Dust must stay out of an open filter funnel while air gets in. This cover does that, lined with a soft seal that rests on the funnel's rim. Take heights from the cover's ceiling, downward.

- The seal is 108.4 mm across. It lies against the ceiling and lines the side, and its outside curves in to 106.7 mm at its end, 11.1 mm down. It must stay in without glue and come out by hand.
- The funnel's rim is 105.5 mm across and must pass in and out freely.
- A vent tube with a 9 mm spigot and a 12 mm shoulder is fixed permanently in the centre, from above. The cover is lifted by it.
- Keep it light, since it is lifted for every pour.
- Splashes of sample, ethanol, steam at 121 °C.
- 2,000 pieces a year.

The cover carries little more than its own weight, so I spin it from 0.8 mm 316 sheet.

The side fits round the seal: 108.4 mm inside and 110 mm outside, 12.5 mm high overall. The lower edge turns in by 50° and ends at 106.7 mm. That makes a lip of almost 0.9 mm all round, behind which the soft seal snaps, and it still clears the funnel's rim by 0.6 mm a side. A solid mandrel would be trapped by the lip, so this one is split.

The top corner has a 2.5 mm outside radius. The centre hole is 9.1 mm, so the vent's spigot drops in with 0.05 mm a side and its shoulder covers the gap. Polishing follows the weld.

CAD program (CadQuery, mm):

```python
"""Lid."""

from math import cos, radians, sin

import cadquery as cq

SHEET = 0.8
LID_D, LID_H, LID_R, HEM_R, HEM_ANGLE, HEM_RUN = 110, 12.5, 2.5, 3, 50, 0.1
LID_HOLE = 9.1

a = radians(HEM_ANGLE)
r = LID_D / 2
hem_z = SHEET - LID_H + HEM_R * sin(a) + HEM_RUN * cos(a)  # height of the hem's bend centre


def hem_point(radius, run):
    """A point (radius, z) on the turned-in edge, run past the end of its bend."""
    return (
        r - HEM_R + radius * cos(a) - run * sin(a),
        hem_z - radius * sin(a) - run * cos(a),
    )


# z = 0 is the lid's ceiling
result = (
    cq.Workplane("XZ")
    # outside, from the hole to the turned-in edge
    .moveTo(LID_HOLE / 2, SHEET)
    .lineTo(r - LID_R, SHEET)
    .tangentArcPoint((r, SHEET - LID_R), relative=False)
    .lineTo(r, hem_z)
    .tangentArcPoint(hem_point(HEM_R, 0), relative=False)
    .lineTo(*hem_point(HEM_R, HEM_RUN))
    # inside, back to the hole
    .lineTo(*hem_point(HEM_R - SHEET, HEM_RUN))
    .lineTo(*hem_point(HEM_R - SHEET, 0))
    .tangentArcPoint((r - SHEET, hem_z), relative=False)
    .lineTo(r - SHEET, SHEET - LID_R)
    .tangentArcPoint((r - LID_R, 0), relative=False)
    .lineTo(LID_HOLE / 2, 0)
    .close()
    .revolve(360, (0, 0, 0), (0, 1, 0))
)
```
